Design the upright on the opening side of a glazed cabinet door, 1,000 a year; it holds one edge of the pane, carries the pull handle and takes a pull of up to 20 N at mid-height. Measured from its axis, the 3.3 mm pane lies 5.25 mm forward with its edge 12.5 mm to the side, bedded in 1.6 mm of silicone on each face; the handle's two M3 threads meet the front face 5 mm towards the pane and 48 mm above and below mid-height, and their screws have 5.5 mm heads; on the back, a magnetic strip 480 mm long covers the band from 2 to 10 mm towards the pane, with a foam seal outboard of it. Corner blocks 20 mm square stand 480 mm apart, with spigots 22 mm long and 16.5 mm across their ribs, the door's top and bottom bars have 10 mm lips mitred at 45°, and seven other single-pane bars in the cabinet should share the section.

The stile has to be a pane holder, a handle mount and a flat seat for the magnet at once. An aluminium 6063 extrusion gives the groove and the flat faces in one section, and the seven other single-pane bars share its die. It is sawn, mitred at the lips, drilled and anodised.

The 20 mm square tube has 1.8 mm walls, so its 16.4 mm bore grips the spigots' ribs. With a second moment of area of 7,300 mm⁴, 20 N at mid-height bends it 20 x 480³ / (48 x 70,000 x 7,300) = 0.09 mm, so the magnet stays straight. The single groove is 6.5 mm wide and 10 mm deep, for the glass and its two silicone beds.

Two 3.4 mm holes in the front wall pass the M3 screws. Opposite them, 5.8 mm holes in the back wall let the 5.5 mm heads through, so the screws tighten inside the tube and no head shows. These holes span 2.1 to 7.9 mm from the axis, and the magnetic strip covers them.

The model, in FreeCAD:

```python
"""Handle stile."""

import FreeCAD as App
import Part
from FreeCAD import Vector

HEIGHT = 520
TUBE, LIP, EDGE_R = 20, 10, 0.5
WALL, LIP_T = 1.8, 1.5
GLASS = 3.3
BED = 1.6
GROOVE = GLASS + 2 * BED
BORE = TUBE - 2 * WALL
SPAN_Z = HEIGHT - 2 * TUBE
HANDLE_PITCH = 96
HANDLE_HOLE = 3.4
ACCESS_HOLE = 5.8
FITTING_IN = LIP / 2  # the middle of the door frame's face, from the stile's axis

HANDLE_STILE_HOLES = [(Vector(FITTING_IN, side * TUBE / 2, s * HANDLE_PITCH / 2), Vector(0, side, 0), d)
                      for side, d in ((-1, HANDLE_HOLE), (1, ACCESS_HOLE)) for s in (-1, 1)]
length = SPAN_Z
holes = HANDLE_STILE_HOLES

# Square tube with a glazing groove along its -y face
bar = Part.makeBox(TUBE, TUBE, length, Vector(-TUBE / 2, -TUBE / 2, -length / 2))
lips = [Part.makeBox(LIP, LIP_T, length, Vector(TUBE / 2, y, -length / 2))
        for y in (-TUBE / 2, -TUBE / 2 + LIP_T + GROOVE)]
bar = bar.multiFuse(lips).removeSplitter()
bar = bar.cut(Part.makeBox(BORE, BORE, length, Vector(-BORE / 2, -BORE / 2, -length / 2)))
bar = bar.makeFillet(EDGE_R, [e for e in bar.Edges if abs(e.Length - length) < 1e-6])

# mitres of the lips
x = TUBE / 2 + LIP
for z in (length / 2, -length / 2):
    corners = [Vector(x + LIP, -TUBE, z), Vector(x, -TUBE, z + LIP),
               Vector(x - LIP, -TUBE, z), Vector(x, -TUBE, z - LIP)]
    mitre = Part.Face(Part.makePolygon(corners + corners[:1]))
    bar = bar.cut(mitre.extrude(Vector(0, 2 * TUBE, 0)))

for at, normal, d in holes:
    bar = bar.cut(Part.makeCylinder(d / 2, WALL + EDGE_R, at, -normal))

result = bar
Part.show(result)
```
